- The hand of a press gauge, read from a standing position against a black dial.
- It sits on a hub with a 3.6 mm neck, which is fastened to it permanently.
- Scale marks lie between radius 27.5 and 39.2 mm. Fine marks are 0.45 mm wide and 2 mm apart.
- A wire post stops it at radius 37.
- Two screw heads on the dial stand 0.2 mm higher than the pointer's underside and come in to radius 38.5. The pointer passes one of them on overload.
- A hairspring gives only 0.024 N mm at rest. The pointer's weight must not disturb the reading as it turns through 266° in a vertical plane.
- It moves in glycol.
- 20,000 a year.

Weight is the main concern. The blade alone, in 0.4 mm aluminium, has a moment of about 1,200 mm³ × 0.4 × 2.7e-6 kg × 9.81 = 0.013 N mm. That is half the hairspring's torque at rest. A flared tail, 18.2 mm long and about 11 mm wide, roughly balances it.

The blade reaches 38 mm. It reaches over the metric marks and into the US ones, meets the stop at 37 mm and clears the screw heads by 0.5 mm. It narrows from 3.2 mm to 0.9 mm, less than half the spacing of the marks.

A round boss of 8.4 mm surrounds the 3.7 mm hole and leaves 2.35 mm of metal where the hub is riveted over.

The flat outline is stamped in one piece, with the tail's corners rounded to 1.8 mm, and painted white to stand out from the dial.

CAD program (build123d, mm):

```python
"""Pointer. It points to +x; the flared tail balances it."""

from build123d import *

STAKE_PLAY = 0.1
REACH, POINT_W, ROOT_W, POINTER_BOSS = 38, 0.9, 3.2, 8.4
FLARE_L, FLARE_W, FLARE_R = 18.2, 13.2, 1.8
POINTER_T = 0.4
HUB_NECK = 3.6

with BuildPart() as pointer:
    with BuildSketch() as outline:
        with BuildLine():
            Polyline((REACH, 0), (REACH, POINT_W / 2), (0, ROOT_W / 2), (-3, ROOT_W / 2))
            RadiusArc((-3, ROOT_W / 2), (1.2 - FLARE_L, FLARE_W / 2), 30)
            mirror(about=Plane.XZ)
            ThreePointArc((1.2 - FLARE_L, FLARE_W / 2), (-FLARE_L, 0), (1.2 - FLARE_L, -FLARE_W / 2))
        make_face()
        Circle(POINTER_BOSS / 2)
        fillet(outline.vertices().group_by(Axis.X)[0], FLARE_R)
        fillet(outline.vertices().group_by(Axis.X)[-1], 0.3)
    extrude(amount=POINTER_T)
    Hole(HUB_NECK / 2 + STAKE_PLAY / 2)

result = pointer.part
```
